Our vacuum pump's oil pump needs a cover for its rotor and blade to run against. Positions are in mm from the shaft axis, seen from outside.

To cover, with at least 3 mm of sealing land: a 30 mm chamber at (0,-1.9); a suction passage, 6 wide, through (-17,-58), (17,-20), (22,3); and a delivery passage, 6 wide, through (-6,53), (-21,20), (-21,3). Oil enters through the cover at (-17,-58), by way of a press-in strainer, 16 across and 2.5 thick.

M6 threads wait behind the pump at (±41,42) and (0,-57). The oil box has pads 6 mm out from the pump's face (x under -15) and 2 mm out (x over 24, y under -46), and 11 mm bosses at (-36,60.5) and (-36,-64.5); touch none. The steel rotor presses on the cover at 1,500 rpm. Oil reaches 1.9 bar and 90 °C. 4,000 a year.

The rotor rubs on this face under oil, so I use grey iron, sand cast and ground flat on both sides. Metal seals on metal, with no gasket to upset the rotor's end clearance.

At 1.9 bar the 30 mm chamber pushes with 0.19 x 707 = 134 N. Only the screws hold the plate against that, so I take it as a beam of 99 mm from the lower screw to the upper two, 57 wide and 5 thick: 134 x 99 / 4 = 3,320 N mm on a section modulus of 238 mm³ gives at most about 14 MPa, where grey iron breaks at some 200. A 5 mm plate also leaves 1 mm to the oil box's left pad. A raised head on the upper left screw wouldn't fit in that gap, so all three M6 holes are countersunk 13.6 mm wide.

The outline follows the passages down to the intake and spreads into two ears for the upper screws; its lower part stays between the lower boss and the right-hand pad. The intake is a 13 mm hole with a 16 mm seat, 3 deep, so the strainer sits 0.5 mm below the surface. The edges have 1° draft.

CAD program (OpenSCAD, mm):

```openscad
// End plate.

$fn = 96;

M6_CLEAR = 6.6;
END_T = 5;
END_SCREWS = [[-41, 42], [41, 42], [0, -57]];
// corners: x, y, radius
END_PLATE = [[8, -69, 8], [28, -16, 20], [30, 26, 6], [51, 35, 5], [51, 51, 7], [-4, 62, 20], [-51, 51, 7], [-51, 35, 5],
             [-28.5, 26, 6], [-28.5, -69, 10]];
SUMP_HOLE = [-17, -58];
SUMP_D = 13;
OIL_STRAINER_D = 16;
STRAINER_SEAT = 3;
SINK_D = 13.6;  // for ISO 10642 M6
eps = 0.01;

function xy(c) = [c[0], c[1]];

// Outward normal of the edge from a to b, in a counterclockwise outline.
function normal(a, b) = [b[1] - a[1], a[0] - b[0]] / norm(b - a);

// The arc at corner b, between a and c, with the whole outline moved in by inset.
function corner(a, b, c, r, inset) =
    let (
        n1 = normal(a, b),
        n2 = normal(b, c),
        turn = atan2(cross(n1, n2), n1 * n2),
        signed_r = sign(turn) * r,
        centre = b - signed_r * (n1 + n2) / (1 + n1 * n2),
        start = atan2(n1[1], n1[0]),
        steps = ceil(abs(turn) / 360 * $fn)
    )
    [for (k = [0:steps])
        let (angle = start + turn * k / steps)
        centre + (signed_r - inset) * [cos(angle), sin(angle)]];

function outline(corners, inset = 0) =
    let (n = len(corners))
    [for (i = [0:n - 1])
        each corner(xy(corners[(i + n - 1) % n]), xy(corners[i]),
                    xy(corners[(i + 1) % n]), corners[i][2], inset)];

// An outline, extruded; it narrows upwards by the taper.
module prism(corners, height, taper = 0) {
    bottom = outline(corners);
    top = outline(corners, height * tan(taper));
    n = len(bottom);
    polyhedron(
        points = concat([for (p = bottom) [p[0], p[1], 0]],
                        [for (p = top) [p[0], p[1], height]]),
        faces = concat(
            [[for (i = [0:n - 1]) i]],
            [[for (i = [n - 1:-1:0]) n + i]],
            [for (i = [0:n - 1]) [i, n + i, n + (i + 1) % n]],
            [for (i = [0:n - 1]) [i, n + (i + 1) % n, (i + 1) % n]]
        ),
        convexity = 4
    );
}

// Holes that go down from level z.
module holes(z, places, d, depth) {
    for (place = places)
        translate([place[0], place[1], z - depth])
            cylinder(d = d, h = depth + eps);
}

// 90 degree countersinks, with their wide end at level z.
module countersinks(z, places, d, sink_d) {
    sink = (sink_d - d) / 2;
    for (place = places)
        translate([place[0], place[1], z - sink])
            cylinder(r1 = d / 2, r2 = sink_d / 2 + eps, h = sink + eps);
}

difference() {
    prism(END_PLATE, END_T, 1);
    holes(END_T, END_SCREWS, M6_CLEAR, END_T + eps);
    countersinks(END_T, END_SCREWS, M6_CLEAR, SINK_D);
    holes(END_T, [SUMP_HOLE], SUMP_D, END_T + eps);
    holes(END_T, [SUMP_HOLE], OIL_STRAINER_D, STRAINER_SEAT);
}
```
